- Closes the battery window in the rear connector plate of a welding robot and carries the battery pack, so that both come out together while the cables stay plugged in.
- Datum: centre of the window, on the plate's outer face.
- Window: 82 × 30 mm, corners R5.
- Plate: four M4 threads at ±46 and ±17 mm.
- Between lid and plate lies a rubber gasket, 1 mm thick, to be squeezed to 0.8 mm.
- Pack: 56 × 26 × 18 mm, 50 g, inside the window against the lid. Its two ears, 3 mm thick, take M3 × 6 screws from inside at ±34 mm on the long centre line.
- Every screw goes in with medium thread locker.
- Room on the plate: 56 mm to each side, 26 mm up and down.
- Dust, splashes and spatter outside.
- 400 a year.

The lid has to press a gasket evenly and hold two small screws, so a flat plate does it. I laser-cut it from 4.76 mm hot-rolled S235 steel, 104 × 46 mm, and have it painted black, since splashes would rust it. That leaves a land of 11 mm at the ends of the window and 8 mm along its sides.

The thickness serves the pack. Its M3 × 6 screws reach 3 mm past the ears, and the threads are cut straight through the lid. That is six turns of thread, without nuts, and the screws end short of the outer face. These two holes lie inside the gasket and are open to the splashes, so the thread locker has to seal them too: a drop goes into each of the lid's threads, clear of the pack's plastic ears.

Four 4.5 mm holes match the plate's M4 threads. They lie outside the window's corners, about 5 mm of metal away from it, so the gasket runs unbroken inside them. The lid's R6 corners are concentric with these holes, which leaves 3.75 mm of edge all round.

The part in build123d (millimetres):

```python
"""Battery lid, in the robot's coordinates: the datum (window's centre, plate's outer face) is at x 322.76, y 62, z 59; +x points outward, y runs along the lid."""

import math
from collections import namedtuple
from build123d import *

Screws = namedtuple("Screws", "way at points m length grip fine", defaults=(None,))  # heads bear at "at"; the thread begins "grip" lower
CLEARANCE = {3: 3.4, 4: 4.5, 5: 5.5, 6: 6.6, 8: 9, 10: 11}
COUNTERBORE = {3: 6.5, 4: 8, 5: 10, 6: 11, 8: 15}
ACROSS = {"X": Plane.YZ, "Y": Plane.XZ, "Z": Plane.XY}


def polar(radius, angle, centre=(0, 0)):
    return centre[0] + radius * math.cos(math.radians(angle)), centre[1] + radius * math.sin(math.radians(angle))


def corners(u0, u1, v0, v1):
    return [(u0, v0), (u1, v0), (u1, v1), (u0, v1)]


def oblong(u0, u1, v0, v1, r):
    return [(u, v, r) for u, v in corners(u0 + r, u1 - r, v0 + r, v1 - r)]


def shifted(items, du, dv):
    return [(u + du, v + dv, *rest) for u, v, *rest in items]


def sense(way):
    return -1 if way[0] == "-" else 1


def point(axis, at, uv=(0, 0)):
    u, v = uv[:2]
    return {"X": Vector(at, u, v), "Y": Vector(u, at, v), "Z": Vector(u, v, at)}[axis[-1]]


def across(axis, at):
    return Plane(point(axis, at), ACROSS[axis[-1]].x_dir, ACROSS[axis[-1]].z_dir)


def facing(way, at, uv=(0, 0)):
    """A place whose z looks the given way."""
    return Plane(point(way, at, uv), ACROSS[way[-1]].x_dir, point(way, sense(way))).location


def spots(way, at, points):
    return [facing(way, at, uv) for uv in points]


def below(feature, depth):
    """The coordinate that lies so deep under a feature's face."""
    return feature.at - sense(feature.way) * depth


def arcs(outline):
    """For each circle of an outline: where the line arrives, the middle of its arc, where the line leaves, and r."""
    normals = []
    for (u0, v0, r0), (u1, v1, r1) in zip(outline, outline[1:] + outline[:1]):
        normals.append(math.degrees(math.atan2(v1 - v0, u1 - u0) - math.acos((r0 - r1) / math.hypot(u1 - u0, v1 - v0))))
    out = []
    for k, (u, v, r) in enumerate(outline):
        first, last = normals[k - 1], normals[k]
        sweep = (last - first) % 360 if r > 0 else -((first - last) % 360)
        out.append((*(polar(r, a, (u, v)) for a in (first, first + sweep / 2, last)), r))
    return out


def contour(outline):
    """The face inside an outline."""
    if len(outline) == 1:
        return Face(Wire.make_circle(outline[0][2], Plane(outline[0][:2])))
    bends, edges = arcs(outline), []
    for this, following in zip(bends, bends[1:] + bends[:1]):
        edges += [Edge.make_three_point_arc(*this[:3]), Edge.make_line(this[2], following[0])]
    return Face(Wire(edges))


def prism(outline, axis, low, high):
    return Solid.extrude(across(axis, low) * contour(outline), point(axis, high - low))


def holes(way, at, points, d, depth):
    with Locations(*spots(way, at, points)):
        Cylinder(d / 2, depth, align=(Align.CENTER, Align.CENTER, Align.MAX), mode=Mode.SUBTRACT)


def pass_through(screws, head_room=0):
    """Clearance holes, and counterbores if the heads are sunk."""
    holes(screws.way, screws.at, screws.points, CLEARANCE[screws.m], screws.grip)
    if head_room:
        holes(screws.way, below(screws, -head_room), screws.points, COUNTERBORE[screws.m], head_room)


HEAVY = 4.76
GASKET_GAP = 0.8
BOX_X = 318
PANEL_FACE = BOX_X + HEAVY
BATTERY_AT, BATTERY_FACE = (62, 59), PANEL_FACE + GASKET_GAP  # the pack comes out with a lid of its own, while the cables stay plugged
BATTERY_LID = shifted(oblong(-52, 52, -23, 23, 6), *BATTERY_AT)
BATTERY_LID_SCREWS = Screws("+X", BATTERY_FACE + HEAVY, shifted(corners(-46, 46, -17, 17), *BATTERY_AT), 4, 10, HEAVY + GASKET_GAP)
BATTERY_SCREWS = Screws("-X", BATTERY_FACE - 3, shifted([(-34, 0), (34, 0)], *BATTERY_AT), 3, 6, 3)


def tap_through(screws, depth):
    holes(screws.way, below(screws, screws.grip), screws.points, screws.m, depth)


with BuildPart() as lid:
    add(prism(BATTERY_LID, "X", BATTERY_FACE, BATTERY_LID_SCREWS.at))
    pass_through(BATTERY_LID_SCREWS)
    tap_through(BATTERY_SCREWS, HEAVY)

result = lid.part
```
